This wheel takes the third reduction of a servo, 4:1, and passes it to the pinion it sits on. Datum: the wheel's axis, z = 0 at the top of the output wheel beneath it.

It is driven by a hardened 12-tooth pinion, module 0.3, 20°, profile shift +0.5, at 9.0 mm centre distance, with teeth from z = 0 to 3.1, the last 0.15 mm chamfered. The tooth load is 144 N stalled.

It fits on the end of its own pinion, a stub of 12 teeth, module 0.4, shift +0.5, turned down to 5.2 mm across. The stub runs from a shoulder at z = 0.3 to z = 3.1. The joint carries 1.04 N m both ways, and it mustn't squeeze the stub, which has a finished 2.01 mm bore. A turning output shaft, 6.8 mm across, stands 11.0 mm from the axis, and a bush face lies at z = 3.25. Greased; 50,000 a year.

Four times 12 is 48 teeth, and 0.3 × 60 / 2 gives the 9.0 mm centres. The pinion's shift needs -0.5 here, which brings the tips to 14.7 mm. That passes the output shaft by 11.0 - 7.35 - 3.4 = 0.25 mm; unshifted teeth would leave 0.1 mm.

The wheel is a plain disc 2.7 mm thick. From the shoulder at z = 0.3 it ends at 3.0, so the stub stands 0.1 mm above it and the wheel never rubs on the bush.

The bore is broached to the stub's own tooth form, with 0.02 mm of play all round. The teeth carry the torque, and retaining compound fills the gap without loading the stub's bore. I turn the blank in stainless 420, broach it, hob the rim and harden it, because its mate is hard and the load reaches 144 N.

The part in CadQuery (millimetres):

```python
"""Wheel 3, drawn from its underside at z = 0, which is z = 0.3 from the brief's datum."""

import math
import cadquery as cq

STAGES = {1: (0.3, 9, 50, 0.5), 2: (0.3, 11, 49, 0.4), 3: (0.3, 12, 48, 0.5), 4: (0.4, 12, 43, 0.5)}
PRESSURE_ANGLE = 20
THINNING = {1: (0.015, 0.045), 2: (0.015, 0.015), 3: (0.012, 0.012), 4: (0.01, 0.01)}
STUB_D = {1: 3.5, 2: 3.8, 3: 5.2}
STUB_PLAY = 0.04  # filled with retaining compound, which cures in a centring jig: a press fit would close the bore on its pin
WHEEL_FACE = {1: 1.1, 2: 1.6, 3: 2.7}


def toothed(teeth, module, shift, thinning, tip_d=None):
    """Involute teeth, the first on +X; tip_d tops them."""
    alpha = math.radians(PRESSURE_ANGLE)
    pitch_r = module * teeth / 2
    base_r, root_r = pitch_r * math.cos(alpha), pitch_r + module * (shift - 1.25)
    tip_r = tip_d / 2 if tip_d else pitch_r + module * (shift + 1)
    foot_r = max(base_r, root_r)

    def polar(r, angle):
        return r * math.cos(angle), r * math.sin(angle)

    def flank(r, side, turn):
        roll = math.acos(min(base_r / r, 1))
        half = (math.pi / 2 + 2 * shift * math.tan(alpha) - thinning / module) / teeth + math.tan(alpha) - alpha - math.tan(roll) + roll
        return polar(r, turn + side * half)

    step, waist_r = 2 * math.pi / teeth, foot_r + 0.4 * (tip_r - foot_r)
    outline = cq.Workplane("XY").moveTo(*flank(root_r, -1, 0))
    for k in range(teeth):
        turn = k * step
        if root_r < base_r:
            outline = outline.lineTo(*flank(foot_r, -1, turn))
        outline = (
            outline.threePointArc(flank(waist_r, -1, turn), flank(tip_r, -1, turn))
            .threePointArc(polar(tip_r, turn), flank(tip_r, 1, turn))
            .threePointArc(flank(waist_r, 1, turn), flank(foot_r, 1, turn))
        )
        if root_r < base_r:
            outline = outline.lineTo(*flank(root_r, 1, turn))
        outline = outline.threePointArc(polar(root_r, turn + step / 2), flank(root_r, -1, turn + step))
    return outline.close()


def pinion_teeth(stage, tip_d):
    module, teeth, _, shift = STAGES[stage]
    return toothed(teeth, module, shift, THINNING[stage][0], tip_d)


def wheel_teeth(stage):
    module, _, teeth, shift = STAGES[stage]
    return toothed(teeth, module, -shift, THINNING[stage][1])


def stub_socket(n):
    """The broached bore of wheel n: its pinion's topped teeth, with play for the bond."""
    return pinion_teeth(n + 1, tip_d=STUB_D[n]).offset2D(STUB_PLAY / 2, "intersection")


def flat_wheel(n):
    return wheel_teeth(n).extrude(WHEEL_FACE[n]).cut(stub_socket(n).extrude(WHEEL_FACE[n]))


result = flat_wheel(3)
```
